This part carries a camera or sensor on a pan-tilt head and swings it 90° each way about the tilt axis, which is the datum. On one side it bolts to a 20 mm drive disc with tapped M3 holes on a 14 mm circle and a 5.6 mm screw head at its centre. On the other it holds a flanged bearing, 3 × 8 × 4 mm with a 9.5 × 0.9 mm flange, whose inner ring bears on a fixed collar. Disc face and collar face look outward, 52.1 mm apart. The servo assembly between them reaches 40 mm sideways from the axis, and the payload's screw heads must pass it. Other parts begin 14.8 mm below the axis. The payload, 0.25 kg with its centre 30 mm beyond its mounting face, needs an 8 mm hole and four M3 clearance holes on a 14 mm circle. The drive holds 0.36 N·m. Dry rooms; 50,000 a year.

The payload needs support on both sides of the servo, so the part is a U bent from one 25 mm strip. At this volume a progressive die suits it, in 2 mm aluminium 5052-H32.

The payload face is 52 mm from the axis. Its inner side, at 50 mm, leaves 10 mm for screw heads, and the payload needs 0.25 × 9.81 × 0.082 = 0.20 N·m of the 0.36 available. The arms stand 53 mm apart inside: 52.1 mm plus the bearing's flange. The bearing then projects 1.1 mm outside its arm, so the pivot screw's head cannot rub. Arm ends of 12.5 mm radius stay above the parts at 14.8 mm.

A sideways payload gives 2.45 N × 82 mm = 201 N·mm. Even one arm alone, 10.6 mm wide between its holes, sees only 28 MPa.

Both pivot bores are reamed to 7.99 mm after bending, so they are in line and one grips the bearing. Each arm has two more 3.2 mm holes, and the web one toward each end.

The part in FreeCAD (millimetres):

```python
"""U bracket. Origin on the pivot, midway between the arms; the payload face looks along +z."""

import FreeCAD as App
import Part
from FreeCAD import Vector

SHEET = 2
BEND_R = 2  # inside radius, the least that 5052-H32 bears
RING_BORE = 8  # the servo-horn pattern: an 8 mm hole, and four for M3 on a 14 mm circle
RING_R = 7
HOLE_D = 3.2
U_WIDTH = 25
U_SPAN = 57
U_REACH = 52  # pivot to the payload face
U_ARM_HOLES = (19, 36)  # from the pivot
U_SIDE_HOLE = 18.6
LEAD_IN = 0.3
IDLER_SEAT_D = 7.99  # reamed; the bearing is pressed in


def horn_pattern(bore=RING_BORE):
    """Centre and radius of each hole, as (u, v, r)."""
    ring = [(RING_R, 0), (0, RING_R), (-RING_R, 0), (0, -RING_R)]
    return [(0, 0, bore / 2)] + [(u, v, HOLE_D / 2) for u, v in ring]


def bent_block(half_span, top, radius):
    """Block across the bracket's width, its two top edges along x rounded."""
    block = Part.makeBox(U_WIDTH, 2 * half_span, top + U_WIDTH, Vector(-U_WIDTH / 2, -half_span, -U_WIDTH))
    bends = [e for e in block.Edges if abs(e.CenterOfMass.x) < 0.001 and abs(e.CenterOfMass.z - top) < 0.001 and abs(e.CenterOfMass.y) > half_span - 0.001]
    return block.makeFillet(radius, bends)


half, inner = U_SPAN / 2, U_SPAN / 2 - SHEET
bracket = bent_block(half, U_REACH, BEND_R + SHEET).cut(bent_block(inner, U_REACH - SHEET, BEND_R))

# Round the arm ends about the pivot
r = U_WIDTH / 2
top = U_REACH + r
outline = Part.Wire([
    Part.LineSegment(Vector(-r, -U_SPAN, top), Vector(-r, -U_SPAN, 0)).toShape(),
    Part.Arc(Vector(-r, -U_SPAN, 0), Vector(0, -U_SPAN, -r), Vector(r, -U_SPAN, 0)).toShape(),
    Part.LineSegment(Vector(r, -U_SPAN, 0), Vector(r, -U_SPAN, top)).toShape(),
    Part.LineSegment(Vector(r, -U_SPAN, top), Vector(-r, -U_SPAN, top)).toShape(),
])
bracket = bracket.common(Part.Face(outline).extrude(Vector(0, 2 * U_SPAN, 0)))

# Holes through both arms
arm_holes = [(0, z, HOLE_D / 2) for z in U_ARM_HOLES] + horn_pattern(IDLER_SEAT_D)
bracket = bracket.cut([Part.makeCylinder(radius, 2 * U_SPAN, Vector(x, -U_SPAN, z), Vector(0, 1, 0)) for x, z, radius in arm_holes])
for side in (-1, 1):
    lead_in = Part.makeCone(IDLER_SEAT_D / 2 + LEAD_IN, IDLER_SEAT_D / 2, LEAD_IN, Vector(0, side * inner, 0), Vector(0, side, 0))
    bracket = bracket.cut(lead_in)

# Payload face: the same horn pattern, and a hole toward each end
face_holes = horn_pattern() + [(0, U_SIDE_HOLE, HOLE_D / 2), (0, -U_SIDE_HOLE, HOLE_D / 2)]
bracket = bracket.cut([Part.makeCylinder(radius, SHEET, Vector(x, y, U_REACH - SHEET)) for x, y, radius in face_holes])

result = bracket.removeSplitter()
Part.show(result)
```
